- A folding handle is screwed to a cabinet wall of 1.21 mm steel. This part lies against the inside and spreads the handle's load; 3,000 a year.
- Datum: midway between the handle's two posts, on the wall's inner face.
- Posts: 18.5 mm across, outside the wall, 64 mm to each side. M5 × 10 screws from inside hold them, with heads 2.75 mm high. Each post's thread is 6.4 mm deep and opens into the pocket where the handle turns.
- A strut below ends 35 mm under the datum and takes the lift down to the base.
- Room: foam stands about 5.9 mm from the wall at screw height. A welded seam begins 158.7 mm to one side; the wall's corners are about 174 mm away.
- Load: 150 N upward, 42.5 mm out from the wall's outer face.

The handle pulls up and also twists the wall: 150 N × 42.5 mm = 6.4 N m. On their own, two 18.5 mm posts would put that into small patches of 1.21 mm sheet.

A flat plate of 2.66 mm DC01, 300 × 70 mm, spreads it. Over its 70 mm height the twist becomes a push and a pull of about 6,400 / 70 = 91 N along the edges. Its length brings it within 24 mm of the wall's corners, where the folds are stiff, and 8.7 mm short of the seam. The lower edge meets the strut. Carrying 75 N from each post to the middle stresses the plate by only 75 × 64 / 2,172 mm³ = 2.2 MPa.

The thickness also suits the screws. 10 - 2.66 - 1.21 = 6.1 mm enters the post, nearly all its thread, without reaching the handle's pocket. The heads stay about 0.5 mm off the foam.

It is laser-cut with two 5.5 mm holes, welded in, and powder-coated with the cabinet.

The model, in build123d:

```python
"""Backing plate."""

from build123d import *

PLATE = 2.66
CLEAR = {3: 3.4, 4: 4.5, 5: 5.5, 6: 6.6}  # clearance holes
HANDLE_SPAN = 128
POST_Y = HANDLE_SPAN / 2
BACKING_W = 300
BACKING_H = 70


def pierce(plane, places, d, depth=6):
    """Round holes through the wall that lies in a plane."""
    with BuildPart() as punches:
        with BuildSketch(plane):
            with Locations(*places):
                Circle(d / 2)
        extrude(amount=depth, both=True)
    add(punches.part, mode=Mode.SUBTRACT)


with BuildPart() as plate:
    with BuildSketch():
        RectangleRounded(BACKING_H, BACKING_W, 3)
    extrude(amount=PLATE)
    pierce(Plane.XY, [(0, -POST_Y), (0, POST_Y)], CLEAR[5])

result = plate.part
```
